Inside an electric cylinder, this part joins the ball nut to the hollow rod and runs in a 32 mm bore. Its datum is the rod's rear face. Ahead of that, the rod offers a 16.5 mm counterbore 3.5 mm deep, then 20 mm of M16 x 1 thread. The nut's 22 mm body begins 15 mm behind the datum, with an M18 x 1 nose 8 mm long in front. The 10 mm screw passes through everything. The part also carries a slit guide ring (32 x 29 x 4 mm), a ring magnet (30 x 25 x 4 mm) and two plastic keys, 8.8 x 5.8 mm at the foot and 4.6 mm high, whose tops lie 17.6 mm from the axis. Thrust is 795 N either way, and a bumper 21.5 to 28 mm across can press the front with 950 N. Make 3,000 a year.

It moves with the load and is mostly round, so it is turned from 6061 and then milled for the two keys.

In front, a hollow M16 x 1 stud enters the rod, with a 16.47 mm pilot behind it for alignment. The 11 mm bore clears the screw by 0.5 mm. The weakest section is the thread relief, 14.4 mm outside: 68 mm², which sees 12 MPa at 795 N.

The main diameter is 31 mm, so the guide ring in its 29 mm groove touches the bore and the metal does not. The front face of this diameter also meets the bumper. At the rear, a skirt 7 mm long fits over the nut's 22 mm body and centres it, and the magnet is glued on a 24.9 mm step outside. The round-ended key pockets are 10 x 6 mm, with floors 13 mm from the axis.

The part in build123d (millimetres):

```python
"""Piston. Z runs rearward from the stud's front end, so the rod's rear face lies at z = 21."""

from build123d import *

SLIP = 0.03  # comes off the shaft in a close slip fit
EDGE = 0.4
THREAD_EDGE = 0.7
LEAD_IN = 0.3
FINE = 1
BORE_D = 32  # the cylinder's bore, H8; it centres the piston by its guide ring
ROD_THREAD = 16
STUD_L = 18
RELIEF_D = 14.4
RELIEF_W = 2
NOSE_THREAD = 18
NUT_D = 22
PISTON_D, PISTON_L, PISTON_BORE, PISTON_TAP = 31, 15, 11, 9.5
SKIRT_L, ROD_PILOT_D, ROD_PILOT_L = 7, 16.5, 3  # the piston's skirt centres the nut, and its pilot the rod
WEAR_RING_BORE = 29
WEAR_GROOVE_Z = 1.5
WEAR_GROOVE_W = 4.2
MAGNET_BORE = 25
MAGNET_L = 4
SLIDER_W = 6
SLIDER_L = 10
SLIDER_H = 4.6
SLIDER_X = 13
SLIDER_Z = 11.8
PISTON_FACE = STUD_L + ROD_PILOT_L
NUT_FACE = PISTON_FACE + PISTON_L
PISTON_END = NUT_FACE + SKIRT_L
PISTON_OUT = [(ROD_THREAD, STUD_L - RELIEF_W, THREAD_EDGE), (RELIEF_D, STUD_L), (ROD_PILOT_D - SLIP, PISTON_FACE, LEAD_IN), (PISTON_D, PISTON_END - MAGNET_L), (MAGNET_BORE - 0.1, PISTON_END, LEAD_IN)]
PISTON_IN = [(PISTON_BORE, NUT_FACE - PISTON_TAP - 2), (NOSE_THREAD - FINE, NUT_FACE - PISTON_TAP, 0), (NOSE_THREAD, NUT_FACE, 0.2), (NUT_D, PISTON_END, LEAD_IN)]


def stepped(rows, bore=False):
    """Corners (radius, z) of a row of diameters, with every open edge chamfered."""
    way, points, start = -1 if bore else 1, [], 0
    for k, (d, end, *edge) in enumerate(rows):
        edge = edge[0] if edge else EDGE
        first, last = (min(edge, max(way * (d - rows[n][0]) / 2, 0)) if 0 <= n < len(rows) else edge for n in (k - 1, k + 1))
        points += [(d / 2 - way * first, start), (d / 2, start + first), (d / 2, end - last), (d / 2 - way * last, end)]
        start = end
    return list(dict.fromkeys(points))


def outline(points, plane=Plane.XZ):
    with BuildSketch(plane) as sketch:
        with BuildLine():
            Polyline(*points, close=True)
        make_face()
    return sketch.sketch


def half_section(outside, inside):
    return outline(stepped(outside) + stepped(inside, bore=True)[::-1])


def ring(d, bore, length, z=0):
    with BuildPart() as piece:
        with BuildSketch(Plane.XY.offset(z)):
            Circle(d / 2)
            Circle(bore / 2, mode=Mode.SUBTRACT)
        extrude(amount=length)
    return piece.part


SLIDER_PLACES = [Pos(side * SLIDER_X, 0, PISTON_FACE + SLIDER_Z) * Rot(0, side * 90, 0) for side in (-1, 1)]

with BuildPart() as piston:
    revolve(half_section(PISTON_OUT, PISTON_IN), Axis.Z)
    add(ring(BORE_D, WEAR_RING_BORE, WEAR_GROOVE_W, PISTON_FACE + WEAR_GROOVE_Z), mode=Mode.SUBTRACT)
    with BuildSketch(*SLIDER_PLACES):
        SlotOverall(SLIDER_L, SLIDER_W)
    extrude(amount=SLIDER_H, mode=Mode.SUBTRACT)

result = piston.part
```
